A coil spring keeps the floor latch of a leaf container shut. Its upper end needs an anchor on the container's rear wall, which is 2 mm stainless sheet.

The spring hangs upright with its axis 42 mm out from the wall. Take the top of its 16 mm coils as height 0; the end hook, of 2 mm wire, reaches up from there and should catch about 8 mm higher. It pulls down with 30 N at rest and about 75 N when the latch is opened, and its lower end then swings slightly sideways. The wall must not buckle or tear. Leaves and washing water run down it. One per container, so 30 a year.

The pull is small but sits 42 mm off a thin wall: 75 × 42 = 3,150 N mm. The lug is therefore tall where it meets the sheet, 45 mm, and tapers to 16 mm at its tip, 11 mm past the spring's axis. Over that height the turning force on the 2 mm wall stays low, and the lug itself sees only about 2 MPa.

It stands on edge, in the plane of the pull, so it needs no fold. A 6 mm hole lies on the spring's axis, 8 mm above the lower edge. It leaves 5 mm of metal under the hook and lets the 2 mm wire tilt as the latch swings.

304, 5 mm thick, laser-cut and welded to the wall, resists the wet without a coating that the hook would rub off.

The model, in OpenSCAD:

```openscad
// Spring lug.

$fn = 96;

HOOK_T = 5;
HANDLE_T = 8;
HANDLE_OUT = 38;

eps = 0.01;

// Drawn lying flat: x points away from the wall, y up. Its origin lies on its lower edge,
// on the spring's axis, 8 mm below the middle of the hole.
module spring_lug() {
    wall = -HANDLE_OUT - HANDLE_T / 2;
    front = 11;
    front_h = 16;
    wall_h = 45;
    low_r = 3;
    top_r = 6;
    // half the angle between the front and the sloping top edge
    half = (90 + atan2(wall_h - front_h, front - wall)) / 2;

    difference() {
        translate([0, 0, -HOOK_T / 2])
            linear_extrude(HOOK_T)
                hull() {
                    polygon([[wall, 0], [0, 0], [wall, wall_h]]);
                    translate([front - low_r, low_r]) circle(low_r);
                    translate([front - top_r, front_h - top_r / tan(half)]) circle(top_r);
                }
        translate([0, 8, 0])
            cylinder(d = 6, h = HOOK_T + 2 * eps, center = true);
    }
}

spring_lug();
```
